- Closes the earthed skin of a 35 kV connector where the cable adapter enters. Heights are from the seam with the upper skin, down the leg.
- Upper skin: 97.3 mm outside. Its rebate is 8 mm deep, 94.8 mm across at the seam and 94.1 mm at the top, where it steps in to 92.3 mm. The two skins must make electrical contact.
- Adapter: 62.2 to 66.6 mm across on its cable, greased, pushed in by hand. Its earthed band starts 55.5 mm below the seam, and may sit 10 mm higher or 15 mm lower. The band must always touch this part.
- Live shield: ends 32.5 mm above the seam. Keep 65 mm or more of insulating rubber along the adapter between it and this part.
- Insulation is injected against the inside and bonds there, at 21.1 kV.
- Flooded vaults, -40 to +65 C.
- Yearly need: 30,000.

Contact with both the skin and the adapter's band calls for conductive rubber. I choose EPDM, injection moulded along the axis.

The bore is 60 mm, so even the smallest adapter is 2.2 mm tight. The mouth opens to 67 mm over 7 mm, just more than the largest adapter. The part ends 80 mm below the seam. With the band 15 mm low, its top is at 70.5 mm, still 2 mm inside the full bore.

The conductive bore begins 39.5 mm below the seam, which leaves 72 mm of insulating path to the live shield. From there the inner face flares out to the leg's wall with rounded corners, because a sharp edge beside the adapter would raise the field.

At the top a thin spigot fills the rebate, 0.4 mm oversize in radius at the seam, so it presses on the upper skin and is earthed by it. Outside, the leg steps and tapers to a 72.5 mm neck with a 6.25 mm wall, stiff enough to squeeze the adapter.

CAD program (OpenSCAD, mm):

```openscad
// Entrance shield. z points up the leg, and its zero lies 218.5 above the seam.

$fn = 180;

LEG_R = 97.3 / 2;
SEAM_Z = -218.5;
SHOULDER_Z = -236.5;
NECK_Z = -265;
MOUTH_Z = -298.5;
TAPER_R = 44;
NECK_R = 36.25;
SHIELD_T = 2.5;
SPIGOT_TOP = SEAM_Z + 8;  // the entrance shield laps flush in a rebate of the leg
SPIGOT_TIP = 0.9;
SPIGOT_PRESS = 0.4;
INSULATION_END = -258;
BORE_R = 30;  // on its cable the adapter swells to between 62.2 and 66.6 across
MOUTH_R = 33.5;
MOUTH_LEAD = 7;  // a lead-in that takes the adapter on the largest cable
LINING_R = LEG_R - SHIELD_T;

function xz(corner) = [corner[0], corner[1]];
function unit(v) = v / norm(v);

// The points of the arc that rounds corner p between its neighbours a and b.
function arc(a, p, b, radius) =
    let (
        u = unit(a - p),
        v = unit(b - p),
        half = acos(u * v) / 2,
        centre = p + unit(u + v) * radius / sin(half),
        middle = atan2(-u[1] - v[1], -u[0] - v[0]),
        sweep = (180 - 2 * half) * sign(u[1] * v[0] - u[0] * v[1]),
        steps = max(4, ceil($fn * abs(sweep) / 360))
    )
    [for (i = [0 : steps])
        let (angle = middle + sweep * (i / steps - 0.5))
        centre + radius * [cos(angle), sin(angle)]];

// A flat outline, whose y rotate_extrude turns into z; a corner is [x, z], or [x, z, radius] if it is rounded.
module section(corners) {
    n = len(corners);
    polygon([
        for (i = [0 : n - 1])
            let (corner = corners[i])
            each len(corner) == 3
                ? arc(xz(corners[(i + n - 1) % n]), xz(corner), xz(corners[(i + 1) % n]), corner[2])
                : [corner]
    ]);
}

// The corners of the face between entrance shield and insulation, rounded where it leaves the bore.
entrance_lining = [
    [BORE_R, NECK_Z],
    [BORE_R, INSULATION_END, 1],
    [BORE_R + 4, INSULATION_END, 3],
    [LINING_R, SHOULDER_Z + 10, 20],
    [LINING_R, SPIGOT_TOP]
];

module entrance_shield() {
    spigot = LEG_R - SHIELD_T / 2 + SPIGOT_PRESS;  // presses on the outer shield, which earths it
    rotate_extrude()
        section(concat(entrance_lining, [
            [LINING_R + SPIGOT_TIP, SPIGOT_TOP],
            [spigot, SEAM_Z],
            [LEG_R, SEAM_Z, 0.5],
            [LEG_R, SHOULDER_Z, 1],
            [TAPER_R, SHOULDER_Z, 0.5],
            [NECK_R, NECK_Z, 3],
            [NECK_R, MOUTH_Z, 1],
            [MOUTH_R, MOUTH_Z, 1],
            [BORE_R, MOUTH_Z + MOUTH_LEAD, 2]
        ]));
}

entrance_shield();
```
